Each removable cover of a plasma asher presses a safety switch that cuts the radio-frequency power. This tab sits in one corner of the cover's opening and holds both the switch and one of the cover's screws. Sizes are from the two edges that form the corner.

- Cover screw: M5, 18 mm from both edges. Its shoulder, of 7 mm diameter, seats on the tab.
- Switch: a threaded neck M12 x 1, 62 mm along and 18 mm down. It is set in depth by turning, then locked by a nut 17 mm across flats on the outer face.
- An earth blade is welded on between them, 40 mm along. Its foot is 6.3 mm wide and runs from 13 to 23 mm down.
- The cover's folded edge rests on the outer face, which must be flat.
- The switch pushes back with about 5 N.
- The tab is permanently fixed to a steel frame.
- 210 a year.

Two threads and an earth blade have to share one flat seat in the corner of a frame. The tab is a plain S235 plate, 76 x 30 x 5 mm, laser-cut with 4 mm corner radii and welded to the frame.

Both holes are tapped in the plate itself. A thickness of 5 mm gives six turns of M5 and five of M12 x 1. The switch can thus be screwed in or out until the cover presses it correctly, and one nut then locks it.

The outline follows from that nut, which measures 19.6 mm over its corners and so needs 9.8 mm around the switch's axis. The plate leaves 14 mm to its end and 12 mm to its lower edge. The 44 mm between the two holes leaves a flat place for the blade's foot.

The switch's 5 N is slight for a 5 mm plate. Mild steel welds readily to the frame and to the blade. The threads and the blade are masked when the frame is powder-coated.

The model, in CadQuery:

```python
"""Switch tab."""

import cadquery as cq

COVER_SCREW_IN = 18  # from the corner of the opening
TAB, TAB_T = 30, 5
SWITCH_TAB_L, COVER_SWITCH_IN = 76, 62

result = (
    cq.Workplane("XY")
    .box(SWITCH_TAB_L, TAB, TAB_T, centered=False)
    .translate((-SWITCH_TAB_L, -TAB, 0))
    .edges("|Z")
    .fillet(4)
    .cut(
        cq.Workplane("XY")
        .center(-COVER_SCREW_IN, -COVER_SCREW_IN)
        .circle(5 / 2)  # M5
        .extrude(TAB_T)
    )
    .cut(
        cq.Workplane("XY")
        .center(-COVER_SWITCH_IN, -COVER_SCREW_IN)
        .circle(12 / 2)  # M12 x 1
        .extrude(TAB_T)
    )
)
```
